Under a loom, bell cranks lift the heald frames. They rock on two fixed shafts, each held by a bracket at either end. Sizes are in mm from the shaft's axis and from the bracket's face toward the cranks.
- Shaft: 29.96 in diameter, enters 40 behind the face and must not turn.
- The face also holds the cranks' bushes endwise.
- Base: a steel tube's flat top, 35 below the axis, with M10 threads 85 and 118 behind the face, in line with the shaft. One design serves two tubes; the farther one's flat begins at 76.
- Rods pass 0.5 in front of the face, at 78 or more from the axis.
- Load: one frame's rods push the shaft sideways with an estimated 4.2 kN. Neighbouring frames push opposite ways, so a bracket gets about 2.1 kN, reversing 6.4 times a second.
- Damp air, lint.
- 1,600 a year.

The shaft must be carried up to 76 mm clear of its seat, so the bracket is a head on a long foot. At 1,600 a year, a sand casting in grey iron gives that shape in one piece. It parts down the middle, and only the foot, the face and the holes are machined. The foot is milled first and the bore taken from it, which sets the 35 height.

The head is 40 deep, as far as the shaft enters, with 11 of iron above the 30 bore. An M8 set screw from above stops the shaft from turning.

The foot is 56 wide and 22 thick. Where it leaves the farther tube's flat, 2.1 kN x 76 mm = 160 N m bends it sideways. Its modulus there is 22 x 56² / 6 = 11,500 mm³, so the stress is 14 MPa, low for grey iron even when it reverses. The load is an estimate, to be tested.

The bolts alone do not hold the foot. They stand 33 apart in line with the shaft, so 2.1 kN at the face asks 2.1 x 118 / 33 = 7.5 kN sideways of the nearer one. An M10 of class 8.8 clamps with about 27 kN, which at a friction of 0.15 holds only 4 kN: the foot would slip in its clearance holes and work loose. So two 10 mm dowels stand 101.5 behind the face and 17 to each side of the shaft's line, pressed into holes reamed through foot and tube together once the shaft is aligned. Each takes 2.1 x 101.5 / 34 = 6.3 kN along the shaft and 1.05 kN across it, which is 64 MPa on the tube's 10 mm wall. Their holes cut the foot's modulus to 6,800 mm³, where 2.1 kN x 101.5 mm = 213 N m makes 31 MPa, still low for grey iron. The dowels are 35 long, to bear on the whole wall, and have a thread to draw them by, as the bracket comes off along the shaft. The tubes' designer is asked for the same two holes under each foot, reamed at fitting.

The part in build123d (millimetres):

```python
"""Pivot bracket. Origin on the bell cranks' shaft, at the face toward them."""

import math
from build123d import *

SIDES = (-1, 1)
SPOT_FACE = {5: 10, 8: 20, 10: 25, 12: 26, 16: 33}
DRAFT, STOCK = 1.5, 3  # degrees on cast walls, and what a casting has to spare on faces that are machined
LOWER_TOP = 125
BELL_CRANKS = [(760, 160), (-460, 160)]
PIVOT_D = 30
PIVOT_BOLTS = (85, 118)
DOWEL_D = 10
PIVOT_DOWELS = [(s * 17, 101.5) for s in SIDES]  # they hold the foot sideways
CLEAR = {3: 3.2, 4: 4.5, 5: 5.5, 6: 6.6, 8: 9, 10: 11, 12: 13.5, 16: 17.5}
WAYS = {"+x": (1, 0, 0), "-x": (-1, 0, 0), "+y": (0, 1, 0), "-y": (0, -1, 0), "+z": (0, 0, 1), "-z": (0, 0, -1)}


def closed(runs):
    """A face bounded by runs of one point (a corner) or three (an arc), joined by straight lines."""
    edges = []
    for run, following in zip(runs, runs[1:] + runs[:1]):
        if len(run) == 3:
            edges.append(Edge.make_three_point_arc(*run))
        if math.dist(run[-1], following[0]) > 1e-6:
            edges.append(Edge.make_line(run[-1], following[0]))
    return Face(Wire(edges))


def outline(points):
    """A polygon through (u, v) or (u, v, corner radius)."""
    spots, runs = [complex(*p[:2]) for p in points], []
    for k, (point, spot) in enumerate(zip(points, spots)):
        run = [spot]
        if len(point) > 2 and point[2]:
            into = (spot - spots[k - 1]) / abs(spot - spots[k - 1])
            onward = (spots[(k + 1) % len(spots)] - spot) / into
            turn = math.atan2(onward.imag, onward.real)
            start = spot - into * point[2] * abs(math.tan(turn / 2))
            centre = start + into * 1j * math.copysign(point[2], turn)
            run = [centre + (start - centre) * complex(math.cos(turn * part), math.sin(turn * part)) for part in (0, 0.5, 1)]
        runs.append([(p.real, p.imag) for p in run])
    return closed(runs)


def discs(diameter, centres=((0, 0),)):
    return Sketch([Face(Wire.make_circle(diameter / 2, Plane((u, v, 0)))) for u, v in centres])


def plane_at(axis, at):
    return {"x": Plane.YZ.offset(at), "y": Plane.XZ.offset(-at), "z": Plane.XY.offset(at)}[axis]


def pad(axis, sketch, start, end, mode=Mode.ADD):
    extrude(plane_at(axis, min(start, end)) * sketch, amount=abs(end - start), dir=WAYS["+" + axis], mode=mode)


def drafted(axis, sketch, start, end, edge=0, mode=Mode.ADD, angle=DRAFT):
    """A cast pad or pocket: full size at start, narrowing toward end, where its edge is rounded."""
    plane = plane_at(axis, start)
    with BuildPart() as lump:
        with BuildSketch():
            add(sketch)
        extrude(amount=abs(end - start), dir=(0, 0, 1), taper=angle)
        if edge:
            fillet(lump.edges().group_by(Axis.Z)[-1], edge)
        if plane.z_dir.dot(Vector(WAYS["+" + axis])) * (end - start) < 0:
            mirror(about=Plane.XY, mode=Mode.REPLACE)
    add(plane * lump.part, mode=mode)


def parted(sketch, half, edge=0, axis="x"):
    """A cast pad on both sides of a parting through the origin."""
    with BuildPart() as both:
        for s in SIDES:
            drafted(axis, sketch, 0, s * half, edge)
    add(both.part)


def faced(way, at):
    """Machines off all that stands beyond that coordinate."""
    split(bisect_by=Plane(Vector(WAYS["+" + way[1]]) * at, z_dir=WAYS[way]), keep=Keep.BOTTOM)


def pocket(axis, sketch, start, end):
    pad(axis, sketch, start, end, Mode.SUBTRACT)


def bore(axis, diameter, start, end, centres=((0, 0),)):
    pocket(axis, discs(diameter, centres), start, end)


def pivot_casting():
    foot = LOWER_TOP - BELL_CRANKS[0][1]
    parted(outline([(-STOCK, foot - STOCK), (135, foot - STOCK), (135, foot + 22, 5), (40, foot + 22, 12), (40, 26, 6), (-STOCK, 26)]), 28)


foot, bolts = LOWER_TOP - BELL_CRANKS[0][1], [(0, y) for y in PIVOT_BOLTS]
with BuildPart() as part:
    pivot_casting()
    faced("-z", foot)
    faced("-y", 0)
    bore("y", PIVOT_D, 0, 46)
    bore("z", 8, 0, 26, [(0, 20)])
    bore("z", CLEAR[10], foot, 0, bolts)
    bore("z", SPOT_FACE[10], foot + 20, 0, bolts)
    bore("z", DOWEL_D, foot, 0, PIVOT_DOWELS)  # reamed together with the tube, once the shaft is aligned

result = part.part
```
